An idler pulley turns on two small ball bearings, and something must keep their inner rings apart.

- Bearings: bore 4 mm, outside 9 mm, width 4 mm. The inner ring is 5.6 mm across at its face; the outer ring begins at 6.0 mm.
- The pulley's two bearing shoulders lie 5.2 mm apart, with an 8 mm hole between them.
- A 3.995 mm shaft, its end chamfered by 0.5 mm, is pressed through last, when nobody can see or reach the part. It must find its way in.
- The shaft's head then pushes the stack of inner rings together. The belt's load doesn't pass through the part.
- The pulley turns at up to 1,250 rpm; the part stands still.
- 5,000 a year.

The part has to touch the inner rings only, yet lie centred before the shaft arrives. Two diameters settle that.

The ends are 5.6 mm across for 0.6 mm, the same as the inner rings, so they stay clear of the outer rings. The middle is 7.6 mm across and lies in the pulley's 8 mm hole with 0.2 mm all round. It can hang at most 0.2 mm off centre, and the shaft's 0.5 mm chamfer picks that up. In use the same 0.2 mm keeps it off the turning pulley.

The length is 5.2 mm, equal to the distance between the shoulders, so pushing the inner rings together doesn't load the balls sideways. The bore is 4.1 mm, free on the shaft. It is turned, drilled and parted from brass bar, which cuts cleanly and needs no coating.

The part in build123d (millimetres):

```python
"""Bearing spacer. Its ends touch the inner rings only."""

from build123d import *

FACE_W = 10.4
FLANGE_T = 1
STAKE_H = 0.4
IDLER_BEARING = (4, 9, 4, 5.6)  # 684: bore, outside, width, inner ring
SPACER_D = 7.6
SPACER_BORE = 4.1
SPACER_END = 0.6
FLANGE_OUT = FACE_W / 2 + FLANGE_T
SPIGOT_END = FLANGE_OUT + STAKE_H
SPACER_L = 2 * (SPIGOT_END - IDLER_BEARING[2])

with BuildPart() as spacer:
    Cylinder(IDLER_BEARING[3] / 2, SPACER_L)
    Cylinder(SPACER_D / 2, SPACER_L - 2 * SPACER_END)
    Hole(SPACER_BORE / 2)

result = spacer.part
```
